A battery pack in a small serving robot must stay put when the robot is knocked or turned over, and stay dry when water drips from above. The pack is 70 mm long, 56 wide and 19 thick, has rounded long edges and weighs 150 g. It sits 3 mm deep in a cradle, so 16 mm stand above the cradle's top. Screws pass through the cradle's two ears 38.5 mm either side of the pack's centreline, at mid-length. The leads leave one short end and rise 8 mm beyond it. A 3 mm foam pad lies between pack and strap, to be squeezed by 1 mm. Allow for 15 N upward in a knock. The robot is built once a year, with one strap.

The strap has to clamp softly and also act as a roof. I make it 76 mm wide, 3 mm past each end of the pack and still short of the rising leads.

It is a hat section in 1.5 mm ABS, laser-cut and bent hot at four lines. ABS also cannot short the leads if it rubs them. The legs stand 59 mm apart inside, which leaves 1.5 mm on each side of the pack. The top's underside is 18 mm above the cradle: 16 mm of pack and 2 mm of squeezed foam.

The screws hold the strap down 77 mm apart. With 15 N in the middle of that span, the moment is at most 289 N mm. The section has 28.5 mm³, so it sees 10 MPa, which ABS takes easily. The feet reach 44 mm from the centreline, which leaves 3.8 mm of sheet outside each 3.4 mm screw hole.

CAD program (build123d, mm):

```python
"""Cell strap."""

from build123d import *

LEFT, RIGHT = SIDES = 1, -1
SKIN = 1.5
CLEAR_3 = 3.4
PACK_T = 19
PACK_RECESS = 3
STRAP_W, STRAP_SPAN, STRAP_FOOT, STRAP_SCREW_X = 76, 59, 44, 38.5  # wide enough to roof the pack
PAD_T = 3
PAD_SQUEEZE = 1
STRAP_TOP, STRAP_LEG = PACK_T - PACK_RECESS + PAD_T - PAD_SQUEEZE + SKIN / 2, (STRAP_SPAN + SKIN) / 2
STRAP_PATH = [(-STRAP_FOOT, SKIN / 2), (-STRAP_LEG, SKIN / 2), (-STRAP_LEG, STRAP_TOP), (STRAP_LEG, STRAP_TOP), (STRAP_LEG, SKIN / 2), (STRAP_FOOT, SKIN / 2)], [SKIN] * 4


def through(points, d):
    with Locations(*points):
        Hole(d / 2)


def bent_section(path, thickness):
    corners, radii = path
    with BuildSketch(Plane.YZ) as section:
        with BuildLine():
            FilletPolyline(*corners, radius=[r + thickness / 2 for r in radii])
        trace(line_width=thickness)
    return section.sketch


with BuildPart() as strap:
    extrude(bent_section(STRAP_PATH, SKIN), amount=STRAP_W / 2, both=True)
    through([(0, side * STRAP_SCREW_X) for side in SIDES], CLEAR_3)

result = strap.part
```
